A floor cleaning robot meets its charging station with a small panel at the rear. Datum: the middle of the panel face's lower edge. Heights run up the face, which leans 1.6 degrees forward; depths run into the robot.

- Fill a shell opening 134 wide and 39 high, with 9 mm top corners, open below.
- Carry two 22.4 V, 12 A contacts, centred 45.5 to each side at height 19. Each has two barbed legs, 0.8 x 18, 33.2 apart.
- Hold a pane 33.7 square and 1.5 thick, flush, centred at height 19. A camera looks through it; its body starts at height 7.5.
- Mount on two deck posts for 2.9 mm screws: 45.5 to each side, 18.8 deep, tops at height 13.5. The deck's top lies at height 3.5 and ends 11.8 deep.
- Resist 60 N outward from a tank latch, 34 wide, behind the lowest 2.5 mm.
- 2,000 a year.

Live contacts call for a flame-retardant plastic, so the panel is moulded in PC-ABS V0. The plate is 133 x 38.5 x 2.5 mm, which leaves 0.5 mm to the shell at the sides and top.

Four slots, 0.9 x 18.1, take the contacts' legs. The pane lies in a pocket 34 square and 1.5 deep. The opening behind it is 28 x 26 and sits 1 mm high, which leaves 1.3 mm to the rib below.

That rib carries the latch's pull. It is 2 mm thick, stands 12.3 mm deep behind the pocket and runs along under both feet, between the deck's top and the camera. As a beam over the 91 mm between the feet it sees 60 x 91 / 4 = 1,365 N mm, about 27 MPa.

Two feet, 12 mm wide with two ribs each, reach the posts. They draw rearward with the plate; a pin in the mould forms each 3.2 mm screw hole.

CAD program (build123d, mm):

```python
"""Contact panel. Carries the charging pads and the docking camera's pane, and stands on the deck.
The origin lies on the floor under the robot's middle, y forward and z up; the brief's datum is at (0, -242.8, 154.5)."""

import math
from build123d import *

WALL = 2.5
DEEP_DRAFT = 0.6
BOSS = {2.2: (5.5, 1.8, 2.5), 2.9: (6.5, 2.35, 3.2), 3.5: (7.5, 2.8, 3.9)}
SIDES = (-1, 1)
SHELL_Z = 154.5
DOCK_Y, DOCK_LEAN = -242.8, 1.6
DOCK = Plane((0, DOCK_Y, SHELL_Z), x_dir=(1, 0, 0), z_dir=(0, -math.cos(math.radians(DOCK_LEAN)), math.sin(math.radians(DOCK_LEAN))))
PANEL_HALF = 67
PANEL_H = 39
PANEL_CORNER = 9
PAD_X = 45.5
PAD_V = 19
PAD_W = 34
PAD_H = 18
PAD_T = 0.8
PANE_W, PANE_H, PANE_V, PANE_T = 34, 34, 19, 1.5
PANEL_FEET, PANEL_FOOT_Z = [(s * PAD_X, -224) for s in SIDES], 168
DECK_TOP = 158
DECK_REAR_Y = -231
ADD = Mode.ADD
CUT = Mode.SUBTRACT
REARWARD = Plane.XZ  # sketch x, y, height: world x, z, -y


def poly(points, r=0):
    """A closed outline. Its corners are rounded by r, or each by its own third number."""
    with BuildSketch() as sketch:
        Polygon(*[p[:2] for p in points], align=None)
        for p in points:
            if radius := (p[2] if len(p) > 2 else r):
                fillet(sketch.vertices().sort_by_distance((*p[:2], 0))[0], radius)
    return sketch.sketch.face()


def rect(x0, x1, y0, y1, r=0):
    with BuildSketch() as sketch:
        with Locations(((x0 + x1) / 2, (y0 + y1) / 2)):
            size = abs(x1 - x0), abs(y1 - y0)
            RectangleRounded(*size, r) if r else Rectangle(*size)
    return sketch.sketch.face()


def around(at, w, h, r=0):
    return rect(at[0] - w / 2, at[0] + w / 2, at[1] - h / 2, at[1] + h / 2, r)


def disc(d, at=(0, 0)):
    with BuildSketch() as sketch:
        with Locations(tuple(at[:2])):
            Circle(d / 2)
    return sketch.sketch.face()


def discs(d, places):
    return [disc(d, at) for at in places]


def pad(sketch, z0, z1, draft=0, on=Plane.XY, mode=ADD):
    """Extrudes one sketch or several from height z0 to z1 over the plane; with draft it narrows on the way."""
    faces = [f if f.normal_at().Z > 0 else -f for s in (sketch if isinstance(sketch, list) else [sketch]) for f in s.faces()]
    solids = [extrude(face, abs(z1 - z0), taper=draft, mode=Mode.PRIVATE).solid() for face in faces]
    return add([on.location * Pos(0, 0, z0) * (solid if z1 > z0 else solid.mirror(Plane.XY)) for solid in solids], mode=mode)


def cut(sketch, z0, z1, draft=0, on=Plane.XY):
    return pad(sketch, z0, z1, draft, on, CUT)


half, root, tip = PANEL_HALF - 0.5, -DOCK_Y - 1.5, -PANEL_FEET[0][1] - 5
outline = lambda i: poly([(i - half, 0), (half - i, 0), (half - i, PANEL_H - 0.5 - i, PANEL_CORNER - 0.5 - i), (i - half, PANEL_H - 0.5 - i, PANEL_CORNER - 0.5 - i)])
with BuildPart() as panel:
    pad(outline(0), -WALL, 0, on=DOCK)
    chamfer([e for e in panel.faces().sort_by(Axis.Y)[0].edges() if e.center().Z > SHELL_Z + 1], 1)
    pad(rect(-PAD_X - 6, PAD_X + 6, DECK_TOP + 0.2, DECK_TOP + 2.2), root, -DECK_REAR_Y - 2, DEEP_DRAFT, REARWARD)  # takes the latch's pull
    cut(around((0, PANE_V), PANE_W, PANE_H, 1), 0, -PANE_T, on=DOCK)
    cut(around((0, PANE_V + 1), PANE_W - 6, PANE_H - 8, 1), 0, -WALL, on=DOCK)
    cut([around((s * PAD_X + k * (PAD_W - PAD_T) / 2, PAD_V), PAD_T + 0.1, PAD_H + 0.1) for s in SIDES for k in SIDES], 0, -WALL, on=DOCK)
    pad([around((x, PANEL_FOOT_Z + WALL / 2), 12, WALL + 0.35, 0.8) for x, _ in PANEL_FEET], root, tip, DEEP_DRAFT, REARWARD)  # feet and their ribs
    pad([around((x + s * 4.8, PANEL_FOOT_Z + 4.5), 1.8, 7) for x, _ in PANEL_FEET for s in SIDES], root, tip + 0.5, DEEP_DRAFT, REARWARD)
    cut(discs(BOSS[2.9][2], PANEL_FEET), PANEL_FOOT_Z - 1, PANEL_FOOT_Z + WALL + 1)

result = panel.part
```
